Inside an ion pump, the 2.4 mm pin of a replaceable high-voltage socket must be joined to a springy metal ribbon that feeds the anodes with about 3 mA at up to 7 kV. The pin comes horizontally out of an earthed port tube and ends 13.5 mm beyond it; the ribbon stands across the same axis 24 mm from the tube's end, is 1 mm thick with a 3.6 mm hole, and takes an M3 x 6 screw with a 0.5 mm spring washer. Live metal must stay at least 5 mm from the tube, and the pin, which mustn't be twisted, has to be secured and freed through the inlet, straight above, once the chamber is welded shut; no pocket of gas may be trapped, as the part works in ultra-high vacuum and is baked at 400 °C; 200 are needed a year.

Two conductors meet end to end here, so the coupler is a short bar with one at each end. At 200 a year it is sawn from 10 mm hexagon bar in 304L, then drilled and tapped. The flats let a spanner hold it while the set screw is tightened, so the pin isn't twisted.

It is 18 mm long and stops 6 mm short of the earthed tube. The pin enters by 7.5 mm, through a 5 mm countersink that guides it into a 2.5 mm bore. An M3 cross thread 4.5 mm from that end takes the set screw, which a key reaches from above. A bare stainless screw can seize in this clean 304L thread during the bake, and the pin could then not be freed. The set screw is therefore bought silver plated: the silver keeps steel from bearing on steel in the thread, and stands the 400 °C.

At the other end the ribbon's screw reaches in 6 - 1 - 0.5 = 4.5 mm, and the thread is 6.5 mm deep. The bore runs right through and the cross thread comes out at the opposite flat, so gas behind the screw can escape.

CAD program (FreeCAD, mm):

```python
"""Pin coupler. z = 0 is the face against the ribbon, z runs toward the earthed tube, and y is vertical."""

import math

import FreeCAD as App
import Part
from FreeCAD import Vector

M3 = 3
CORE = {M3: 2.5}
COUPLER_FLATS = 10
COUPLER_L = 18
COUPLER_TAP = 6.5
COUPLER_MOUTH = 5
GRUB_Z = 13.5

# a spanner holds it while the set screw is nipped up
corner_r = COUPLER_FLATS / 2 / math.cos(math.pi / 6)
corners = [
    Vector(corner_r * math.cos(i * math.pi / 3), corner_r * math.sin(i * math.pi / 3), 0)
    for i in range(6)
]
hexagon = Part.Face(Part.makePolygon(corners + corners[:1]))
part = hexagon.extrude(Vector(0, 0, COUPLER_L))

# takes the pin and vents the thread
part = part.cut(Part.makeCylinder(CORE[M3] / 2, COUPLER_L))
sink_depth = (COUPLER_MOUTH - CORE[M3]) / 2
part = part.cut(
    Part.makeCone(CORE[M3] / 2, COUPLER_MOUTH / 2, sink_depth, Vector(0, 0, COUPLER_L - sink_depth))
)
part = part.cut(Part.makeCylinder(M3 / 2, COUPLER_TAP))

# takes the set screw, which is silver plated so that it comes free after the bake
grub = Part.makeCylinder(
    M3 / 2, 2 * COUPLER_FLATS, Vector(0, -COUPLER_FLATS, GRUB_Z), Vector(0, 1, 0)
)
part = part.cut(grub)

result = part.removeSplitter()
Part.show(result)
```
